- A blade-shaped crest on top of a toy dinosaur's head, and an obvious thing for a child to grab.
- Datum: centre of a round post that crosses the head from side to side; x rearward, z up.
- The post tapers from 10.4 mm at the right of the crest to 10.0 mm at the left.
- The head's slot runs from x −36 to x +26. It is 17.0 mm wide at the post and narrows upward by 1.2° a side.
- The head closes round the crest from both sides.
- Room above: 130 mm over the post.
- It must stay on under a 90 N upward pull and have no thin edge.
- Needed: 30,000 a year.

A child will pull on this piece, so it is held by its foot and not by its skin. The post passes right through a hole of about 10.7 mm, and the foot reaches 10 mm below the post's centre. A 90 N pull puts 90/(2 × 2 × 10.4) = 2.2 MPa on the hole's two walls.

It is moulded in PP as a hollow blade with 2 mm walls (1.7 mm where the curved top edge is steepest), open at the foot so that one core forms the inside. Solid, it would be up to 17 mm thick and would sink. The thickness falls from 16.8 mm at the foot to about 13.7 mm at the top. That gives the draft, fits the slot and leaves no thin edge. The cross hole needs a side core from each side.

The model, in CadQuery:

```python
"""Crest. The brief's datum, the post's centre, is at x 112, y 0, z 488 here; x runs rearward and z up, as in the brief."""

import math
import cadquery as cq

THIN_WALL = 2.0
PLAY = 0.3
SCREW_WELL = 6.4
CREST = ((73, 503), (94, 527), (113, 545), (129, 554), (133, 551), (137, 532))
CREST_HALF, CREST_FOOT, CREST_PIN = 7.5, 478, (112, 488)  # its foot is pinned inside the skull
CREST_MEET = 19


def tan(angle):
    return math.tan(math.radians(angle))


def crest_shape(wall):
    """A curved blade, thicker toward its foot."""
    curve = [(x, z - wall * 1.3) for x, z in CREST[:4]]
    side = (
        cq.Workplane("XZ")
        .moveTo(*curve[0])
        .spline(curve[1:], includeCurrent=True)
        .lineTo(CREST[4][0] - wall, CREST[4][1] - wall)
        .lineTo(CREST[5][0] - wall, CREST[5][1])
        .lineTo(CREST[5][0] + 1 - wall, CREST_FOOT - 5)
        .lineTo(CREST[0][0] - 1, CREST_FOOT - 5)
        .close()
        .extrude(20, both=True)
    )
    x0, x1, z0 = CREST[0][0] + 3, 150, CREST_FOOT - 4
    slab = (
        cq.Workplane("XY", origin=((x0 + x1) / 2, 0, z0))
        .rect(x1 - x0 - 2 * wall, 2 * (CREST_HALF + 1 - wall))
        .extrude(560 - z0, taper=1.2)
    )
    return side.intersect(slab)


# the core's side of a flat parting
below = cq.Workplane("XY", origin=(CREST_PIN[0], 0, CREST_FOOT)).rect(200, 200).extrude(-50)

piece = crest_shape(0).cut(below).cut(crest_shape(THIN_WALL))

# How wide a hole must be for the well of the screw to pass
pin_hole = SCREW_WELL + 3.4 + 2 * (8 + CREST_MEET) * tan(0.6) + PLAY
x, z = CREST_PIN
for way in (1, -1):
    slide = cq.Solid.makeCone(
        pin_hole / 2,
        pin_hole / 2 + 76 * tan(0.6),
        76,
        cq.Vector(x, way * 4, z),
        cq.Vector(0, way, 0),
    )
    piece = piece.cut(cq.Workplane(obj=slide))

result = piece
```
